Two identical straps, one each side, hold a 0.7 kg lamp on top of a round camera tube. Measure from the tube's axis.

1. The tube is 79 mm in diameter and anodised; it must not be drilled.
2. The lamp's feet have vertical side faces 30 mm either side, from 27 to 37 mm above the axis, with an M3 thread 33 mm above it.
3. The straps are drawn together below the tube by one M4 bolt, 47 mm below the axis.
4. They hold the lamp against 35 N of lift. A lip on the lamp already takes pushes from ahead.
5. The lamp comes off with hand tools, in the yard, after months in sewage.

The yearly need is 300.

A strap must follow the tube and stay springy, so it is laser-cut from 0.8 mm stainless 304, 13 mm wide. The tab and the ear are bent on a brake, then the middle is rolled to the tube. At 300 a year this needs no special tool.

Each strap wraps about 120 degrees of the tube. At the top it turns up into a tab that lies flat on the lamp's foot, with a 3.4 mm hole for its screw. At the bottom it turns down into an ear with a 4.5 mm hole. The two ears start 4 mm apart, which leaves travel for tightening.

The ears are the soft spot. Half of 35 N, acting about 6 mm from the bend, gives some 76 MPa, which is safe. A hard-driven bolt will bend them instead of gripping tighter, so the hold along the tube is to be tested.

The model, in CadQuery:

```python
"""Lamp band. One of two halves, about the camera's axis."""

import math
import cadquery as cq

CLEAR = {3: 3.4, 4: 4.5, 5: 5.5, 6: 6.6}
CAMERA_Z = 80
TUBE_D = 79
LAMP_Z = 139
BODY_UNDER = 22
SADDLE_DROP = LAMP_Z - CAMERA_Z
FOOT_HALF = 30
BAND_W = 13
BAND_T = 0.8
BAND_BEND = 1
BAND_FLAT = 1.2
BAND_SCREW_Z = 33
BAND_GAP, BAND_EAR, BAND_BOLT_DROP = 2, 52, 47


def polar(r, angle, centre=(0, 0)):
    return centre[0] + r * math.cos(math.radians(angle)), centre[1] + r * math.sin(math.radians(angle))


def band_bends():
    """For the tab and for the ear: the angle at which a band leaves the tube, and the centre of the bend that follows."""
    reach, bends = cq.Vector(TUBE_D / 2 + BAND_T + BAND_BEND, BAND_FLAT), []
    for way, x in ((1, FOOT_HALF), (-1, BAND_GAP)):
        knee_angle = math.degrees(math.acos((x + BAND_T + BAND_BEND) / reach.Length))
        angle = knee_angle - math.degrees(math.atan2(reach.y, reach.x))
        bends.append((way * angle, polar(reach.Length, way * knee_angle)))
    return bends


BAND_ENDS = SADDLE_DROP - BODY_UNDER - 0.2, -BAND_EAR


def band_side(profile, t, start, finish):
    """One side of the band, t out from the tube, from the end where the profile stands to the other end."""
    r, bend = TUBE_D / 2 + t, BAND_BEND + BAND_T - t
    (angle, knee), _ = start
    (last_angle, last_knee), end = finish
    return (
        profile.lineTo(knee[0] - bend, knee[1])
        .threePointArc(polar(-bend, angle / 2, knee), polar(-bend, angle, knee))
        .lineTo(*polar(r, angle))
        .threePointArc((r, 0), polar(r, last_angle))
        .lineTo(*polar(-bend, last_angle, last_knee))
        .threePointArc(polar(-bend, last_angle / 2, last_knee), (last_knee[0] - bend, last_knee[1]))
        .lineTo(last_knee[0] - bend, end)
    )


tab, ear = zip(band_bends(), BAND_ENDS)

profile = cq.Workplane("XY").moveTo(FOOT_HALF, BAND_ENDS[0])
profile = band_side(profile, 0, tab, ear).lineTo(BAND_GAP + BAND_T, BAND_ENDS[1])
profile = band_side(profile, BAND_T, ear, tab).close()
band = profile.extrude(BAND_W / 2, both=True)

for at, d in (
    ((FOOT_HALF - BAND_T, BAND_SCREW_Z, 0), CLEAR[3]),
    ((BAND_GAP - BAND_T, -BAND_BOLT_DROP, 0), CLEAR[4]),
):
    band = band.cut(cq.Workplane("YZ", origin=at).circle(d / 2).extrude(3 * BAND_T))

result = band
```
